A sweeper's litter bin slides in from the tail, and a safety switch must see that it is home. This part holds the switch on the frame.

- The switch is an M12x1 barrel, 50 mm long, lying fore and aft, held by two nuts 17 mm across flats and 4 mm thick.
- Its axis lies 10 mm outside the outer face of a 6 mm steel side plate, and 112 mm above the ground.
- Its sensing face must end 2 mm ahead of the plate's rear edge, where the bin's steel bar stops. It senses to 4 mm.
- A wheel fork on the bin passes 30.5 mm outside the plate's face. Its axle's end passes only 17.5 mm outside, but over the plate's last 50 mm it stays below 93 mm above the ground.
- The load is the 30 g switch and the tightening of its nuts. It gets wet and is hosed.
- 200 a year.

The job is a flat tab with one hole, so I laser-cut it from 3 mm S235, weld it to the side plate and coat it with the frame. It stands 20 mm out, which leaves 10.5 mm to the passing fork, and is 32 mm high, so its lower edge, at 96 mm, clears the axle. The 12.5 mm hole lets the barrel slide, and the two nuts set the 2 mm gap.

The lug stands 20 mm ahead of the sensing face, so both nuts sit on thread and the face stays free. A nut's corners reach 9.8 mm from the axis and the side plate is 10 mm away. The weld must therefore be two short stitches at the top and bottom of the root, where about 6 mm is free beyond the nut at each end. The outer corners are rounded to 6 mm.

The part in build123d (millimetres):

```python
"""Switch lug. x points to the tail and z up; the origin is on the ground under the rear axle, midway between the side plates.
The side plate's outer face is at y = -336, and its rear edge at x = 299."""

import math
from build123d import *

CUT = Mode.SUBTRACT


def rounded(points, closed=True):
    """Lines through points (u, v) or (u, v, radius), with a tangent arc at each corner that has a radius."""
    corners = []
    for k, point in enumerate(points):
        p = Vector(*point[:2])
        if len(point) == 2:
            corners.append((p, None, p))
            continue
        a, b = ((Vector(*points[i % len(points)][:2]) - p).normalized() for i in (k - 1, k + 1))
        half = math.radians(a.get_angle(b)) / 2
        reach = point[2] / math.tan(half)
        corners.append((p + a * reach, p + (a + b).normalized() * point[2] * (1 / math.sin(half) - 1), p + b * reach))
    edges = []
    for k, (start, middle, end) in enumerate(corners):
        if middle is not None:
            edges.append(Edge.make_three_point_arc(start, middle, end))
        following = corners[(k + 1) % len(corners)][0]
        if (closed or k < len(corners) - 1) and (following - end).length > 1e-6:
            edges.append(Edge.make_line(end, following))
    return Wire(edges)


def outline(points):
    face = Face(rounded(points))
    return face if face.normal_at().Z > 0 else -face


def discs(points, d):
    return [Face(Wire.make_circle(d / 2, Plane((*p, 0)))) for p in points]


BAY, SIDE_T = 330, 6  # half width between the side plates
SIDE_Y = BAY + SIDE_T
BIN_SWITCH, BIN_SWITCH_D, SWITCH_LUG_X, SWITCH_LUG_T = (-SIDE_Y - 10, 112), 12, 274, 3  # y and z of the switch's axis; its sensing face is at x = 297, 2 ahead of the edge where the bin's bar stops

y, z = BIN_SWITCH
with BuildPart() as lug:
    with BuildSketch(Plane.YZ.offset(SWITCH_LUG_X)):
        add(outline([(-SIDE_Y, z - 16), (y - 10, z - 16, 6), (y - 10, z + 16, 6), (-SIDE_Y, z + 16)]))
        add(discs([BIN_SWITCH], BIN_SWITCH_D + 0.5), mode=CUT)
    extrude(amount=SWITCH_LUG_T)

result = lug.part
```
